Job: hold a sensor level while the arm behind it is set to any angle over a 90 degree range. The datum is the sensor's detector, and the part must turn about it.

The arm has a curved rib at radius 90 mm, with 45 degree flanks. It is 12 mm wide at the plane of your back face and stands 2.5 mm above it. An M5 screw with a 10 mm washer is fixed in the middle of the rib. The arm's index line starts 102.2 mm from the datum, on a face 10 mm in front of your back face.

The sensor plate's underside is 68.5 mm below the datum. Its two countersunk M5 screws stand 40 mm apart at half your thickness and reach 9 mm in. The sensor weighs 10 N, centred below the datum, which is 25 mm to the arm's side of your mid-thickness. The angle must be readable to 1 degree outdoors. Quantity: 200 a year.

Because the part turns about the detector, the sensor's weight passes through the centre and gives no torque to slip it. The screw mainly has to keep the flanks seated.

It is a crescent between radii 80 and 102 mm, milled from 6061-T6 flat bar and anodised. At 10 mm thick, its face is flush with the arm's index line. The groove is 3 mm deep, so the rib's crest stays 0.5 mm clear and the flanks centre the arc.

A 5.5 mm slot runs along the groove, and its ends meet the screw after exactly 90 degrees. About 11 mm of metal closes it at each horn. The washer bears on 26 mm² beside the slot, so even 4 kN from a hard-tightened screw gives about 150 MPa, which 6061-T6 stands.

A flat seat at 68.5 mm takes the plate, with M5 threads 10.5 mm deep. One degree at the rim is 1.8 mm, enough for engraved single-degree ticks. Ticks alone look the same from either end, so 52 degrees could be read as 38. Figures 3 mm high therefore stand beside the long ticks, from 0 at the -X end to 90. They lie 1 mm outside the washer's path, so it never covers them.

The part in CadQuery (millimetres):

```python
"""Tilt arc. It turns about the Z axis, on which the detector is at z = 30. Y is up, the scale faces -Z and the groove +Z."""

from math import cos, radians, sin
import cadquery as cq

M5, M6 = 5, 6
PITCH = {M5: 0.8, M6: 1}
CLEAR = {M5: 5.5, M6: 6.6}
TAP_RUNOUT = 3.5  # the tap drill goes so much deeper than the thread
COLUMN_T = 30
ARC_IN, ARC_R, ARC_OUT, ARC_T = 80, 90, 102, 10
HORN_DROP, SEAT_DROP, HORN_R = 50, 68.5, 5
ARC_SWEEP, ARC_SLOT_W = 90, CLEAR[M5]
GROOVE_W, GROOVE_DEPTH = 12, 3  # flanks at 45 degrees
PLATE_THREAD = 10.5
ARM_T = 15
PLATE_SCREW_PITCH = 40
ARC_X = -COLUMN_T / 2 - ARM_T
PLATE_SCREWS = [(ARC_X + ARC_T / 2, side * PLATE_SCREW_PITCH / 2) for side in (-1, 1)]
TICK_DEPTH = 0.2
ARC_TICKS = {10: 6, 5: 4, 1: 2}
FIGURE_W, FIGURE_H, FIGURE_LINE = 1.9, 3, 0.4  # width and height are over the strokes
FIGURE_R = ARC_OUT - ARC_TICKS[10] + FIGURE_H / 2  # between the washer's path and the short ticks
FIGURE_ANGLES = (1.3, 2.8)  # from a long tick to its units and its tens
# The strokes of 0 to 9, lettered as on a seven-segment display
FIGURES = ("abcdef", "bc", "abdeg", "abcdg", "bcfg", "acdfg", "acdefg", "abc", "abcdefg", "abcdfg")


def tapped_hole(body, points, d, depth):
    """A blind thread at each point of the workplane, with its tap drill beyond."""
    body = body.pushPoints(points).hole(d, depth)
    return body.pushPoints(points).hole(d - PITCH[d], depth + TAP_RUNOUT)


def tick(length):
    """An engraved line inward from the rim at -X, in the face z = 0."""
    return (
        cq.Workplane("YZ", origin=(-ARC_OUT - TICK_DEPTH, 0, 0))
        .polygon(4, 2 * TICK_DEPTH)
        .extrude(length + TICK_DEPTH)
    )


def tick_length(ticks, n):
    return next(length for every, length in ticks.items() if n % every == 0)


def figure(digit):
    """An engraved digit straight below the centre, in the face z = 0. It is read from -Z, so its right side is toward -X."""
    x, y = (FIGURE_W - FIGURE_LINE) / 2, (FIGURE_H - FIGURE_LINE) / 2
    bar, post = (FIGURE_W, FIGURE_LINE), (FIGURE_LINE, y + FIGURE_LINE)
    strokes = {
        "a": (0, y, bar),
        "b": (-x, y / 2, post),
        "c": (-x, -y / 2, post),
        "d": (0, -y, bar),
        "e": (x, -y / 2, post),
        "f": (x, y / 2, post),
        "g": (0, 0, bar),
    }
    body = cq.Workplane("XY")
    for across, up, size in (strokes[letter] for letter in FIGURES[digit]):
        body = body.union(cq.Workplane("XY").box(*size, 2 * TICK_DEPTH).translate((across, up - FIGURE_R, 0)))
    return body


def below(drop):
    """A block as thick as the arc, with its upper side at y = -drop."""
    return (
        cq.Workplane("XY")
        .box(2 * ARC_OUT, ARC_OUT, ARC_T, centered=(True, False, False))
        .translate((0, -drop - ARC_OUT, 0))
    )


def arc_blank():
    hollow = cq.Workplane("XY").circle(ARC_IN).extrude(ARC_T).cut(below(SEAT_DROP))
    return (
        cq.Workplane("XY")
        .circle(ARC_OUT)
        .extrude(ARC_T)
        .cut(hollow)
        .intersect(below(HORN_DROP))
        .edges("|Z").edges("<X or >X").fillet(HORN_R)
    )


def arc_slot():
    sweep = ARC_SWEEP - (ARC_SLOT_W - M5) / radians(ARC_R)  # its ends meet the stage screw
    x, y = sin(radians(sweep / 2)), -cos(radians(sweep / 2))
    r_in, r_out = ARC_R - ARC_SLOT_W / 2, ARC_R + ARC_SLOT_W / 2
    return (
        cq.Workplane("XY")
        .moveTo(-r_out * x, r_out * y)
        .threePointArc((0, -r_out), (r_out * x, r_out * y))
        .tangentArcPoint((r_in * x, r_in * y), relative=False)
        .threePointArc((0, -r_in), (-r_in * x, r_in * y))
        .tangentArcPoint((-r_out * x, r_out * y), relative=False)
        .close()
        .extrude(ARC_T)
    )


groove = (
    cq.Workplane("XZ")
    .polyline([
        (ARC_R - GROOVE_W / 2, ARC_T),
        (ARC_R - GROOVE_W / 2 + GROOVE_DEPTH, ARC_T - GROOVE_DEPTH),
        (ARC_R + GROOVE_W / 2 - GROOVE_DEPTH, ARC_T - GROOVE_DEPTH),
        (ARC_R + GROOVE_W / 2, ARC_T),
    ])
    .close()
    .revolve(360, (0, 0, 0), (0, 1, 0))
)

arc = arc_blank().cut(groove).cut(arc_slot())
arc = tapped_hole(
    arc.copyWorkplane(cq.Workplane("ZX", origin=(0, -SEAT_DROP, ARC_T / 2))),
    [(0, y) for _, y in PLATE_SCREWS],
    M5,
    PLATE_THREAD,
)

scale = [
    tick(tick_length(ARC_TICKS, n)).rotate((0, 0, 0), (0, 0, 1), 90 - ARC_SWEEP / 2 + n).val()
    for n in range(ARC_SWEEP + 1)
]
scale += [
    figure(int(digit)).rotate((0, 0, 0), (0, 0, 1), n - ARC_SWEEP / 2 + angle).solids().val()
    for n in range(0, ARC_SWEEP + 1, 10)
    for digit, angle in zip(reversed(str(n)), FIGURE_ANGLES)
]
arc = arc.cut(cq.Workplane(obj=cq.Compound.makeCompound(scale)))

result = arc
```
